A pallet conveyor's last zone has three chain strands, each held between two upright plates 40 mm apart; this is one plate, 150 a year. From the drive shaft's axis (25 mm shaft, fitted from below), with x along the travel and z up, the end wheels sit at x −639 and +611, z +133, and two tensioning wheels at z +42 move between 98 and 162 either side; all turn on M16 bolts. The plate stands on two cross tubes, 100 wide, centred at x −459 and +411, with their tops at z −45. On some of the plates a pad for the shaft's bearing, 135 wide and from z −30 to +38, is welded on round the shaft. A bar that carries the chain's wear strip lies between the plates, its top at z +155; the chain's top is at z +187. Each plate carries 3 kN of pallet, and must stop a pallet's front edge at about x +645 against up to 1.3 kN, applied no more than 22 mm above the chain.

The plate has to carry wheels, stand on the tubes and stop the pallet, and one flat laser-cut profile in 4 mm S235 does all three. Its foot reaches down only from one tube to the other, and both ends rise clear.

The end wheels get plain 17.5 mm holes. The tensioning wheels get slots with 64 mm of travel, so the chain is tightened without moving the shaft. A 35 mm slot, open at the bottom, lets the shaft come in from below.

At the outfeed end the profile rises into a horn, 38 mm above the chain. Its root is 35 mm wide: 1,300 N at a lever of 54 mm on 4 x 35² / 6 = 817 mm³ gives 86 MPa. A separate bolted stop would add parts to every strand. The cut edges are broken by 0.3 mm where hands reach.

The part in CadQuery (millimetres):

```python
"""Outfeed side. The origin is on the floor: the drive shaft's axis is at x 2909, z 205, and y = 0 is the middle of the plate's thickness."""

import math
import cadquery as cq

CLEAR = {4: 4.5, 5: 5.5, 6: 6.6, 8: 9, 10: 11, 12: 13.5, 14: 16, 16: 17.5}  # screw: its clearance hole
EDGE_BREAK = 0.3  # on the cut edges that a hand meets
CHAIN_PITCH = 19.05
CHAIN_H = 16
CONV_TEETH = 15
CONV_R = CHAIN_PITCH / 2 / math.sin(math.pi / CONV_TEETH)
SHAFT_D = 25
CONV_TOP = 392
STRAND_T = 4
STRAND_TOP = 360
ZONES = {"Infeed": (-3010, 290, -1352), "Stacking": (410, 2150, 877), "Outfeed": (2270, 3520, 2909)}  # end wheels, drive
END_WHEEL_Z, CONV_DRIVE_Z = CONV_TOP - CHAIN_H / 2 - CONV_R, 205
SNUB_Z, SNUB_SLOT = END_WHEEL_Z - 2 * CONV_R, (98, 162)  # a snub wheel tightens its chain as it moves toward the drive
TUBE_Z = (60, 160)

zone = "Outfeed"
x0, x1, drive = ZONES[zone]

# A third number rounds that corner.
corners = [
    (x0 - 28, STRAND_TOP, 20),
    (x1 + 30, STRAND_TOP, 5),
    (x1 + 40, 430, 8),
    (x1 + 65, 430, 8),
    (x1 + 65, 320, 30),
    (x1 - 150, 300, 15),
    (x1 - 150, TUBE_Z[1]),
    (x0 + 150, TUBE_Z[1]),
    (x0 + 150, 300, 15),
    (x0 - 28, 314, 20),
]
part = cq.Workplane("XZ").polyline([c[:2] for c in corners]).close().extrude(STRAND_T / 2, both=True)
for x, z, radius in (c for c in corners if len(c) == 3):
    part = part.edges(cq.selectors.NearestToPointSelector((x, 0, z))).fillet(radius)

end_wheels = (
    cq.Workplane("XZ")
    .pushPoints([(x0, END_WHEEL_Z), (x1, END_WHEEL_Z)])
    .circle(CLEAR[16] / 2)
    .extrude(STRAND_T, both=True)
)
snub_x = sum(SNUB_SLOT) / 2
take_ups = (
    cq.Workplane("XZ")
    .pushPoints([(drive - snub_x, SNUB_Z), (drive + snub_x, SNUB_Z)])
    .slot2D(SNUB_SLOT[1] - SNUB_SLOT[0] + CLEAR[16], CLEAR[16])
    .extrude(STRAND_T, both=True)
)  # take-ups
drive_bolts = (
    cq.Workplane("XZ")
    .pushPoints([(drive - 150, CONV_DRIVE_Z - 10), (drive + 150, CONV_DRIVE_Z - 10)])
    .circle(CLEAR[10] / 2)
    .extrude(STRAND_T, both=True)
)
shaft_slot = (
    cq.Workplane("XZ")
    .center(drive, CONV_DRIVE_Z - 50)
    .slot2D(100 + SHAFT_D + 10, SHAFT_D + 10, 90)
    .extrude(STRAND_T, both=True)
)
part = part.cut(end_wheels).cut(take_ups).cut(drive_bolts).cut(shaft_slot)

result = part.faces("|Y").edges().chamfer(EDGE_BREAK)
```
